Last gear of a brush roller's drive, with the shaft that carries the roller's coupling. Positions run along the axis from the gear-side face of its bearing; plus is toward the gears.

- Bearing 688 (8 x 16 x 5, inner ring 10.6 outside), from -5 to 0. It is the shaft's only bearing on this side.
- Case wall from 0 to 2, with a hole of 13.
- Driving pinion: nylon, module 0.8, 14 teeth, profile shift +0.3, at a centre distance of 17.2. The ratio must be close to 2.07.
- The preceding gear sweeps across from 7.4 upward. The case leaves a radius of 13.5.
- Coupling: a hexagonal socket 6.1 across flats, from -5 to -13. A 2.9 mm screw along the axis holds it.
- Torque 0.05 N m, 0.17 when jammed; 1,250 rpm.
- No relubrication, some fine dust.
- Yearly quantity 200,000.

Gear, journal and drive hexagon are moulded as one, which saves a shaft and a joint. Acetal runs well against the nylon pinion without later greasing.

The ratio asks for 29 teeth of module 0.8. A shift of -0.3 matches the pinion's +0.3 and keeps the centre distance at 17.2. The teeth lie from 2.6 to 7, clear of the wall by 0.6 and of the next gear by 0.4. A jam puts 0.17 / 0.0116 = 15 N on them, or about 15 / (4.4 x 0.8 x 0.3) = 14 MPa.

A hub of 10.6 passes through the wall and meets only the bearing's inner ring. The journal is 8.09, a light press in the bearing. Beyond it a hexagon of 6, 7.8 long, turns the coupling, and a 2.3 pilot takes the screw.

The hub is cored to 5.2 from the gear side, and the web has a ring-shaped recess. Both keep thick sections from sinking.

The part in build123d (millimetres):

```python
"""Roller output gear."""

import math
from functools import cache
from build123d import *

ADD = Mode.ADD
CUT = Mode.SUBTRACT
SIDES = (-1, 1)  # left, right
DRAFT = 0.6
PLAY = 0.2
PILOT = 2.3
GRIP = 0.09
LEAD_IN, SEAT = 0.3, 2.9  # chamfer at a bore's mouth; length that a bearing's or pin's seat goes without draft
SHIFT, BACKLASH = 0.3, 0.08
AXLE_D = 8
AXLE_HEX = 6
HEX_L = 8
BEARING_688 = (8, 16, 5, 10.6)
ROLLER_STAGES = ((0.8, 12, 44), (0.8, 14, 29))
ROLLER_PLANES = ((7.4, 11.6), (2.6, 7))


def polar(r, angle, centre=(0, 0)):
    return centre[0] + r * math.cos(math.radians(angle)), centre[1] + r * math.sin(math.radians(angle))


def discs(d, *points):
    with BuildSketch() as sketch:
        with Locations(*(points or [(0, 0)])):
            Circle(d / 2)
    return sketch.sketch


def outline(points, r=0, grow=0):
    with BuildSketch() as sketch:
        Polygon(*points, align=None)
        if r:
            fillet(sketch.vertices(), r)
        if grow:
            offset(amount=grow, kind=Kind.ARC if r else Kind.INTERSECTION)
    return sketch.sketch


def hexagon(flats):
    with BuildSketch() as sketch:
        RegularPolygon(flats / 2, 6, major_radius=False)
    return sketch.sketch


def drafted(sketch, z0, z1, draft=DRAFT, plane=Plane.XY):
    """Solids that have the sketch's size at z0 and narrow toward z1."""
    height, solids = abs(z1 - z0), []
    for face in sketch.faces():
        rim = face.edges()
        if not draft:
            solid = Solid.extrude(face, (0, 0, height))
        elif len(rim) == 1:
            solid = Solid.make_cone(rim[0].radius, rim[0].radius - height * math.tan(math.radians(draft)), height, Plane(rim[0].arc_center, x_dir=(-3, -4, 0)))
        else:
            solid = Solid.extrude_taper(face if face.normal_at().Z > 0 else -face, (0, 0, height), draft)
        solids.append((solid if z1 > z0 else solid.mirror(Plane.XY)).moved(plane.offset(z0).location))
    return solids


def pad(sketch, z0, z1, mode=ADD, draft=DRAFT, plane=Plane.XY):
    """A drafted boss, rib or pocket."""
    add(drafted(sketch, z0, z1, draft, plane), mode=mode)


def plate(sketch, z0, z1, mode=ADD, plane=Plane.XY):
    """A straight extrusion: plates, holes and seats."""
    extrude(plane.offset(min(z0, z1)) * sketch, amount=abs(z1 - z0), dir=plane.z_dir, mode=mode)


def cored(d, mouth, floor, points=((0, 0),), grips=False):
    """Drafted holes with a lead-in. A screw's pilot has its size near the mouth; a seat that grips ends straight, at its size."""
    r, way, slope = d / 2, math.copysign(1, floor - mouth), math.tan(math.radians(2 * DRAFT if grips else DRAFT))
    wide = r + slope * (abs(floor - mouth) - LEAD_IN - SEAT if grips else SEAT)
    end = [(r, floor - way * SEAT), (r, floor)] if grips else [(wide - slope * (abs(floor - mouth) - LEAD_IN), floor)]
    hole = Solid.revolve(Plane.XZ * outline([(0, mouth), (wide + LEAD_IN, mouth), (wide, mouth + way * LEAD_IN), *end, (0, floor)]).face(), 360, Axis.Z)
    return [hole.translate((x, y, 0)) for x, y in points]


def bore(*sizes, **words):
    add(cored(*sizes, **words), mode=CUT)


def teeth(module, count, shift, turn=0):
    """A 20 degree involute wheel with a tooth at the angle turn."""
    pitch, pressure = module * count / 2, math.radians(20)
    base, tip, root = pitch * math.cos(pressure), pitch + module * (1 + shift), pitch - module * (1.25 - shift)
    half = (module * (math.pi / 2 + 2 * shift * math.tan(pressure)) - BACKLASH) / 2 / pitch + math.tan(pressure) - pressure
    radii = (max(base, root), (max(base, root) + tip) / 2, tip)
    flank = [(r, math.degrees(half - math.tan(math.acos(base / r)) + math.acos(base / r))) for r in radii]
    edges = []
    for k in range(count):
        middle, foot = turn + 360 * k / count, flank[0][1]
        rise, fall = ([polar(r, middle + s * a) for r, a in flank] for s in SIDES)
        edges += [Edge.make_three_point_arc(*rise), Edge.make_line(rise[2], fall[2]), Edge.make_three_point_arc(*fall[::-1])]
        edges.append(Edge.make_line(polar(root, middle + foot), polar(root, middle + 360 / count - foot)))
        if root < base:
            edges += [Edge.make_line(polar(root, middle - foot), rise[0]), Edge.make_line(fall[0], polar(root, middle + foot))]
    return Face(Wire(edges))


def output_gear(stage, plane, stub):
    """A last gear with its axle: a seat for the 688 bearing and a hexagon."""
    module, _, count = stage
    _, _, width, ring = BEARING_688
    with BuildPart() as gear:
        plate(teeth(module, count, -SHIFT, 180 + 180 / count), *plane)
        plate(discs(module * (count - 9)) - discs(ring), plane[1] - 1.4, plane[1], CUT)
        pad(discs(ring), plane[0], 0)
        plate(discs(AXLE_D + GRIP), -width, 0)
        pad(hexagon(AXLE_HEX), -width, -width - HEX_L + PLAY)
        if stub:
            plate(discs(AXLE_D), plane[1], stub)
        pad(discs(5.2), stub or plane[1], 0.5, CUT)
        bore(PILOT, -width - HEX_L + PLAY, 0.5)
    return gear.part


@cache
def make_roller_output_gear():
    return output_gear(ROLLER_STAGES[1], ROLLER_PLANES[1], 0)


result = make_roller_output_gear()
```
